The lever between a car's steering servo and its two steering links. Datum: end of the servo's output shaft, on its axis, z up.
- Shaft: 25-tooth spline, 5.9 mm over the teeth and 5.3 at the roots, 4.1 mm long, with an M3 thread inside, 5.5 mm deep. Owners must be able to fit the horn by hand.
- Screw: M3 × 6, head 5.6 mm across and 2.4 high, not to stand out.
- The servo's case reaches up to z = −4.2.
- Ball studs, M2.5 with 6.4 mm of thread and 3 mm lock nuts, 14 mm out and 4 mm to each side. The balls sit 4.4 mm above the lever.
- More stud positions, out to at least 20 mm.
- At stall, 0.45 N·m at the shaft. The links pull straight across the car: 32 N on a ball with the lever straight, 95 N with it turned 55°.
- Room to turn: 28 mm radius.
- 20,000 a year, used outdoors.

In normal steering the arm is stressed most when turned 55°: 78 N then pulls along it, 6.15 mm above its middle, and bends its 9.6 × 3.5 mm section with about 24 MPa. The spline's flanks see about 7 MPa. Moulded PA6 with 30% glass suits these stresses, and it forms the fine socket without any cutting. How socket and screw bear the tipping load is to be tested.

The socket takes 3.6 mm of the spline and is 0.01 mm tight a side, so a thumb pushes it home. The hub's lower end stays 0.6 mm above the case. The screw clamps a 1.8 mm web, which leaves 4.2 mm of thread in the shaft, and its head sits 0.4 mm below the surface.

The studs fix the arm's thickness: 6.4 mm of thread less 3.5 mm of arm leaves 2.9 mm for the nut. Six 2.7 mm holes lie between 14.6 and 22 mm from the axis. Five round lobes of 3.3 mm radius keep about 2 mm of plastic round the outer ones. The tip reaches 25.3 mm. A curved blend under the arm stiffens its joint with the hub.

The part in CadQuery (millimetres):

```python
"""Horn. z = 0 is the arm's underside, 1.1 mm above the shaft's end; the arm points to -y.
SPLINE_TOP, HUB_Z and ARM_Z are heights above the servo's underside."""

from math import cos, pi, sin
import cadquery as cq

DRAFT = 0.5
EDGE_BREAK = 0.1
SPLINE_TEETH, SPLINE_D, SPLINE_ROOT, SPLINE_LAND = 25, 5.9, 5.3, 0.15  # the standard 25T servo spline
SPLINE_TOP = 33.4
BLEND = 0.4
HUB_D, HUB_Z, ARM_Z, ARM_T = 9.6, 29.8, 34.5, 3.5
HORN_HOLES = [(0, -22), (0, -17), (-4, -19), (4, -19), (-4, -14), (4, -14)]
HORN_HOLE_D, LOBE_R, LOBE_BLEND, HUB_BLEND = 2.7, 3.3, 1.2, 1.5
HORN_WEB, HORN_BORE, HORN_SCREW_HOLE = 1.8, 6.2, 3.2
SOCKET_GRIP = 0.01  # a side: a thumb pushes the horn onto the spline


def level(z):
    return cq.Workplane("XY", origin=(0, 0, z))


def polar(radius, angle):
    return radius * cos(angle), radius * sin(angle)


def spline(grown=0.0):
    """The serrations of the output shaft or of a socket."""
    pitch, land = 2 * pi / SPLINE_TEETH, SPLINE_LAND / SPLINE_D
    tooth = [(SPLINE_ROOT, land - pitch / 2), (SPLINE_D, -land), (SPLINE_D, land), (SPLINE_ROOT, pitch / 2 - land)]
    return [polar(d / 2 + grown, k * pitch + angle) for k in range(SPLINE_TEETH) for d, angle in tooth]


def hub_blend():
    """Runs from the horn's hub into the underside of its arm."""
    inner = HUB_D / 2 - EDGE_BREAK / 2
    sag = HUB_BLEND * (1 - sin(pi / 4))
    width = level(0).rect(HUB_D - EDGE_BREAK, 2 * HUB_D).extrude(-HUB_BLEND, taper=DRAFT)
    return (
        cq.Workplane("XZ")
        .moveTo(inner, 0)
        .lineTo(inner + HUB_BLEND, 0)
        .threePointArc((inner + sag, -sag), (inner, -HUB_BLEND))
        .close()
        .revolve(180, (0, 0, 0), (0, -1, 0))
        .intersect(width)
    )


arm_length = -HORN_HOLES[2][1]
plan = (
    cq.Sketch()
    .circle(HUB_D / 2)
    .push([(0, -arm_length / 2)])
    .rect(HUB_D, arm_length)
    .reset()
    .push([HORN_HOLES[0], *HORN_HOLES[2:]])
    .circle(LOBE_R)
    .reset()
    .clean()
    .vertices(cq.selectors.BoxSelector((-7, -30, -1), (7, -HUB_D, 1)))
    .fillet(LOBE_BLEND)
    .reset()
)

horn = (
    level(0)
    .placeSketch(plan)
    .extrude(ARM_T, taper=DRAFT)
    .faces(">Z")
    .edges()
    .fillet(BLEND)
    .union(level(0).circle(HUB_D / 2).extrude(HUB_Z - ARM_Z, taper=DRAFT))
    .union(hub_blend())
)
horn = horn.cut(level(ARM_T).pushPoints(HORN_HOLES).circle(HORN_HOLE_D / 2).extrude(-ARM_T, taper=DRAFT))

# Socket for the 25-tooth spline, and the screw's seat
horn = horn.cut(level(HUB_Z - ARM_Z).polyline(spline(-SOCKET_GRIP)).close().extrude(SPLINE_TOP - HUB_Z))
horn = horn.cut(
    cq.Workplane(
        obj=cq.Solid.makeCone(
            SPLINE_D / 2 + EDGE_BREAK, SPLINE_ROOT / 2 - EDGE_BREAK, 0.5, pnt=cq.Vector(0, 0, HUB_Z - ARM_Z)
        )
    )
)
horn = (
    horn.copyWorkplane(level(ARM_T))
    .pushPoints([(0, 0)])
    .cboreHole(HORN_SCREW_HOLE, HORN_BORE, ARM_Z + ARM_T - SPLINE_TOP - HORN_WEB)
)

result = horn
```
